Owners must get at the floor roller of their cleaning robot without tools. Design the frame that closes the roller's opening from below. x forward, y left, z up from the floor; origin under the machine's centre.

- Chassis opening: x −55.2 to 0.5, y −83.1 to 91.3; underside at z 10.
- Front edge: 1.6 thick, top at z 11.6, with room above it at y 48 and −52, 13 wide.
- Rear sill: front face x −55.2, z 11 to 14, open above at y 43 and −47, 16.2 wide.
- Roller: radius 18.2 about x −24, z 17, from y −79 to 76. Its bearing block, underside at z 11, lies at y 77 to 87 and must be held up.
- Roller housing: underside at z 21 over the latches. Its front wall hangs down to z 10.3, front face x −3.5.
- A rubber strip and its clamp lie on top, screwed on from below at x −47.8, y 63, 21, −25 and −67, with 2.2 screws.

Stay above z 6. A snag can drag the frame rearward with 35 N. 60,000 a year.

Hooks in front and latches behind let the frame swing down in one hand movement. Both are moulded on in PC-ABS, so there are no loose springs.

Two front tabs lie 1.4 over the chassis edge. Drag would pull them off, so two lugs stand 0.3 ahead of the sill and take it: if the frame stays straight, the tabs keep 1.1 of their hold. Each lug, 8 × 2.5, sees 17.5 N at 2.25 above its root, about 5 MPa.

The front bar doesn't stay straight: it is 6.2 wide over a span of 155.7. Caught beside the tab at y −52, 35 N would bend it about 2.5 rearward. Alone, it would meet the roller housing's wall only after 1.9, and by then the tab would be 0.5 off its edge. So each tab has a block behind it, 12 wide, from x −3.1 to −1.6 and up to z 11.3. It stops on that wall after 0.4; the wall gives about 0.3, so the tab keeps 0.7. With the frame swung 20° down, the blocks pass 0.2 under the wall's lower edge.

Each latch is a hairpin about 1.2 thick. Its two legs give more spring than a single short one in the same height. The barb lies 0.65 over the sill, and the outer leg runs down as a finger tab.

The mouth is 37 × 155.7 with no bars, so nothing shades the roller. The front bar slopes from z 9.6 to 6.5 and rides over rug edges. Two ribs support the bearing block with 0.1 of play. Screw heads sink 1.9 deep, off the floor.

The part in CadQuery (millimetres):

```python
"""Roller guard."""

import cadquery as cq

DRAFT = 0.6  # degrees
SHUT = 3.2  # degrees; an edge along which the halves of a mould shut on each other leans so much
SIDES = (1, -1)  # left, right
SMALL_CLEAR = 2.5
R = 165
BELLY = 10  # underside of the chassis
BAY_X = -58
ROLLER_X = -24
ROLLER_Z = 17
FLANGE_Z = 21
GUARD_X, GUARD_Y, GUARD_LOW, MOUTH_X, MOUTH_Y = (-58.5, 0.2), (-82.8, 91), 6.5, (-43, -6), (-79, 76.7)
GUARD_SCREWS = [(-47.8, -2 + s * y) for y in (23, 65) for s in SIDES]
LATCHES, LATCH_W, SILL = [-2 + s * 45 for s in SIDES], 15, (11, 14, 20.7)
GUARD_TABS = [-2 + s * 50 for s in SIDES]
SILL_X, GUARD_STOPS, GUARD_STOP = BAY_X + 2.8, [-2 + s * 74 for s in SIDES], (2.5, 8)  # the sill's front face, and the lugs of the guard that bear on it
TAB_SEAT = BELLY + 1.6  # the floor is thinner where the guard hooks over it


def blocks(x0, x1, ys, width, z0, z1, angle=DRAFT):
    """A block about each y, from z0 up to z1; its walls close in by the draft angle on the way."""
    return (
        cq.Workplane("XY", origin=(0, 0, z0))
        .pushPoints([((x0 + x1) / 2, y) for y in ys])
        .rect(x1 - x0, width)
        .extrude(z1 - z0, taper=angle)
    )


def latch_widths():
    """The sides of the guard's latches lean, since the mould shuts along them"""
    return blocks(-57.5, -45, LATCHES, LATCH_W, GUARD_LOW - 1, FLANGE_Z, SHUT)


(rear, front), (y0, y1) = GUARD_X, GUARD_Y
section = [(front, BELLY - 0.4), (-4.5, GUARD_LOW), (-51, GUARD_LOW), (rear, BELLY - 1.4), (rear, BELLY), (-1.6, BELLY), (-1.6, TAB_SEAT), (front, TAB_SEAT)]
guard = cq.Workplane("XZ", origin=(0, y1, 0)).polyline(section).close().extrude(y1 - y0)
mouth = blocks(*MOUTH_X, [sum(MOUTH_Y) / 2], MOUTH_Y[1] - MOUTH_Y[0], 0, 20, 0).edges("|Z").fillet(1)
guard = guard.cut(mouth)
guard = guard.union(blocks(ROLLER_X - 5, ROLLER_X + 5, (80.5, 85), 2, BELLY - 1, ROLLER_Z - 6.1, 0))  # holds the bearing cap up

tab = [(-1.6, TAB_SEAT), (front, TAB_SEAT), (front, TAB_SEAT + 0.15), (1.9, TAB_SEAT + 0.15), (1.9, TAB_SEAT + 1.5), (-1.6, TAB_SEAT + 1.5)]
for y in GUARD_TABS:
    guard = guard.union(cq.Workplane("XZ", origin=(0, y + 6, 0)).polyline(tab).close().extrude(12))
# a block behind each tab stops on the roller housing's wall, before the bending bar draws the tab off its edge
guard = guard.union(blocks(-3.1, -1, GUARD_TABS, 12, BELLY - 0.5, TAB_SEAT - 0.3))

# two lugs take the floor's drag to the sill
thick, wide = GUARD_STOP
lugs = blocks(SILL_X + 0.3, SILL_X + 0.3 + thick, GUARD_STOPS, wide, BELLY, SILL[1] - 0.5)
guard = guard.union(lugs.faces(">Z").edges("<X").chamfer(0.5))

# two latches: a hairpin spring with a finger tab and a barb that lies over the chassis's sill
slot_x0, slot_x1 = rear - 2, -49.25
slot = cq.Sketch().rect(slot_x1 - slot_x0, 29).vertices().fillet(1)
for y in LATCHES:
    guard = guard.cut(
        cq.Workplane("XY", origin=((slot_x0 + slot_x1) / 2, y, GUARD_LOW))
        .placeSketch(slot)
        .extrude(BELLY + 1 - GUARD_LOW, taper=1.2)
    )
barb = SILL[1] + 0.1
hairpin = [(-48.1, BELLY - 1), (-48.3, 20.3), (-53.8, 20.3), (-53.9, barb + 3.6), (-55.85, barb + 0.6), (-55.85, barb), (-54, barb), (-54.1, GUARD_LOW + 0.3), (-52.9, GUARD_LOW + 0.3), (-52.7, 19.1),
           (-49.5, 19.1), (-49.3, BELLY - 1)]
latches = cq.Workplane("XZ").polyline(hairpin).close().extrude(R, both=True).intersect(latch_widths())
guard = guard.union(latches)

guard = guard.cut(cq.Workplane("XY").pushPoints(GUARD_SCREWS).circle(4.7 / 2).extrude(GUARD_LOW + 1.9))
guard = guard.cut(cq.Workplane("XY").pushPoints(GUARD_SCREWS).circle(SMALL_CLEAR / 2).extrude(20))

result = guard
```
